Each leg of a carrying handle needs a joint to the pivot on the machine's side. Use the pivot axis as z, from the side plate's socket at z 0 outward. The pivot is a 16 mm acetal pin, drafted from 16.2 mm at z 0 to 16.5 mm at z 16, whose flange presses an 18 x 1.5 mm O-ring against the joint at z 16, for friction. The hollow leg is 44 mm thick and starts 22.3 mm from the axis. Along the axis it reaches from z 4 to 25, and its hollow leaves z 6.8 to 22.2 free. Inside it, from 26.1 to 28.6 mm from the axis, two walls leave a gap 18.2 mm wide. The leg comes in two halves that close over the joint. Lifting pulls 100 N along the leg, and the handle swings through 90 degrees. A cap with a 37.6 mm skirt closes the outer end at z 25; its two 8 mm clips catch 12 mm below that. Sun and pool water; 20,000 a year.

Because the leg closes over the joint in two halves, the hub can simply hook into it. A tongue with an 18 mm neck passes between the leg's walls and widens to 25 mm behind them. That gives 3.4 mm of hook on each side over a 15 mm depth, so 100 N presses with about 1 MPa and the joint needs no screw of its own.

The hub is a 44 mm drum, flush with the leg. A central boss, bored 16.6 mm and widening outward to 16.9 mm as the pin does, runs on the pin for 16 mm at 0.4 MPa and gives the O-ring its seat. Round it the drum is hollow, with a 2.5 mm floor, and the tongue is hollow too, so neither sinks in moulding.

It is ASA for the sun. The cap's clips catch under the ends of two grooves that run up through the floor. Blades of the mould reach in from below to form them, so their sides lean 4 degrees where the steel shuts.

The part in build123d (millimetres):

```python
"""Handle hub."""

import math
from functools import cache
from build123d import *

WALL = 2.5
DRAFT = 1.0
PIN_DRAFT = 0.6  # ribs, bosses and bores
SHUT_OFF = 4  # the lean of edges along which a mould's halves shut on each other
COVE = 1.2
RIB_COVE = 0.8
CLIP_W = 8
HANDLE_T = 44
HUB_X, HUB_END, HUB_BORE, HUB_BOSS, PIVOT_D = 161, 186, 38, 16, 16
TONGUE_X, TONGUE_NECK, TONGUE_HEAD, TONGUE_FROM, TONGUE_TO = 168, 18, 25, 28.6, 42
HUB_CATCH = 12


def slope(angle):
    return math.tan(math.radians(angle))


def mirrored(half):
    """The corners of a whole outline from those on its right side."""
    return [*half, *((-x, *rest) for x, *rest in reversed(half) if x)]


def outline(corners, inset=0.0):
    """A closed outline through corners (x, y, radius), moved inward by inset."""
    points = [Vector(*c[:2]) for c in corners]
    sense = math.copysign(1, sum(a.cross(b).Z for a, b in zip(points, points[1:] + points[:1])))
    bends = []
    for k, point in enumerate(points):
        come, go = (point - points[k - 1]).normalized(), (points[(k + 1) % len(points)] - point).normalized()
        turn = math.atan2(come.cross(go).Z, come.dot(go))
        left = Vector(-(come + go).Y, (come + go).X).normalized()
        point += left * (sense * inset / math.cos(turn / 2))
        radius = max(corners[k][2] - inset * sense * math.copysign(1, turn), 0.4) if corners[k][2] else 0
        reach = radius * math.tan(abs(turn) / 2)
        bends.append((point - come * reach, point + left * math.copysign(radius / math.cos(turn / 2) - radius, turn), point + go * reach))
    edges = []
    for (start, middle, end), (following, _, _) in zip(bends, bends[1:] + bends[:1]):
        if (end - start).length > 1e-6:
            edges.append(Edge.make_three_point_arc(start, middle, end))
        edges.append(Edge.make_line(end, following))
    return Wire(edges)


def oblong(x0, x1, y0, y1, radius=0):
    return [(x1, y0, radius), (x1, y1, radius), (x0, y1, radius), (x0, y0, radius)]


def lofted(wires):
    return Solid.make_loft(list(wires), ruled=True)


def stack(corners, levels, plane=Plane.XY):
    """A drafted solid: the outline at each level (height, inset) above the plane."""
    return lofted(plane.offset(height) * outline(corners, inset) for height, inset in levels)


def drafted(corners, start, end, angle=DRAFT, inset=0.0, plane=Plane.XY):
    """The outline drawn from start to end, narrowing by the angle."""
    return stack(corners, [(start, inset), (end, inset + abs(end - start) * slope(angle))], plane)


def post(at, d, start, end, angle=PIN_DRAFT, plane=Plane.XY):
    """A round boss, pin or hole that is d across at its end and widens toward its start."""
    base = Plane(plane.from_local_coords((*at, start)), x_dir=plane.x_dir, z_dir=plane.z_dir * math.copysign(1, end - start))
    length = abs(end - start)
    return Solid.make_cone(d / 2 + length * slope(angle), d / 2, length, base) if angle else Solid.make_cylinder(d / 2, length, base)


def turned(profile):
    """The solid of revolution about z with this (radius, z) profile."""
    return Solid.revolve(Face(Wire.make_polygon([(r, 0, z) for r, z in profile])), 360, Axis.Z)


def across_clips(start, end, more=0.0, taper=PIN_DRAFT):
    """The slab along x that a pair of clips takes, narrowing toward its end."""
    return drafted(oblong(-50, 50, -CLIP_W / 2 - more, CLIP_W / 2 + more), start, end, taper)


def cut(*shapes):
    add(list(shapes), mode=Mode.SUBTRACT)


def rooted(radius, *shapes):
    """Adds walls, ribs or bosses, and rounds the corners at their roots."""
    add(list(shapes))
    fillet(edges(Select.NEW), radius)


def coved(pocket, radius, mouth, axis=Axis.Z):
    """A pocket with round corners; it opens at the low (0) or the high (-1) end of the axis."""
    return pocket.fillet(radius, pocket.edges() - pocket.faces().sort_by(axis)[mouth].edges())


def tongue_corners():
    return mirrored([(TONGUE_NECK / 2, 12, 0), (TONGUE_NECK / 2, TONGUE_FROM, 0), (TONGUE_HEAD / 2, TONGUE_FROM, 0.8), (TONGUE_HEAD / 2, TONGUE_TO, 2)])


def hub_grooves(more=0.0):
    """Two grooves through the hub's floor, under whose ends the cap's clips catch."""
    r, end = HUB_BORE / 2, HUB_END - HUB_X - HUB_CATCH
    inner = r - 1.15 - more
    ring = turned([(inner - (end + 1) * slope(SHUT_OFF), -1), (r + 1.1 + more, -1), (r + 0.95 + more, end - 0.85 + more), (r - 0.2, end + 0.15 + more), (inner, end + 0.15 + more)])
    return ring & across_clips(-2, end + 2, 1.3 + more, SHUT_OFF)


@cache
def make_handle_hub():
    """Along z from its inner face; the tongue points along y."""
    length, parting, r = HUB_END - HUB_X, TONGUE_X - HUB_X, HANDLE_T / 2
    with BuildPart() as hub:
        add(drafted(tongue_corners(), parting, length - 3, PIN_DRAFT))
        add(turned([(0, 0), (r - 0.1, 0), (r, parting), (r - 0.2, length - 1), (r - 1.2, length), (0, length)]))
        cut(coved(drafted(tongue_corners(), length, parting + WALL, PIN_DRAFT, 2.1) - post((0, 0), HANDLE_T - 0.4, 0, length + 1), RIB_COVE, -1))
        cut(coved(post((0, 0), HUB_BORE - 0.5, length + 1, WALL), COVE, -1))
        rooted(COVE, post((0, 0), PIVOT_D + 5.4, WALL - 1, HUB_BOSS))
        bearing = PIVOT_D / 2 + 0.3
        mouth = bearing + HUB_BOSS * slope(PIN_DRAFT)
        cut(turned([(0, 0), (bearing + 0.5, 0), (bearing, 0.5), (mouth, HUB_BOSS - 0.5), (mouth + 0.5, HUB_BOSS), (0, HUB_BOSS)]))
        cut(hub_grooves())
    return hub.part


result = make_handle_hub()
```
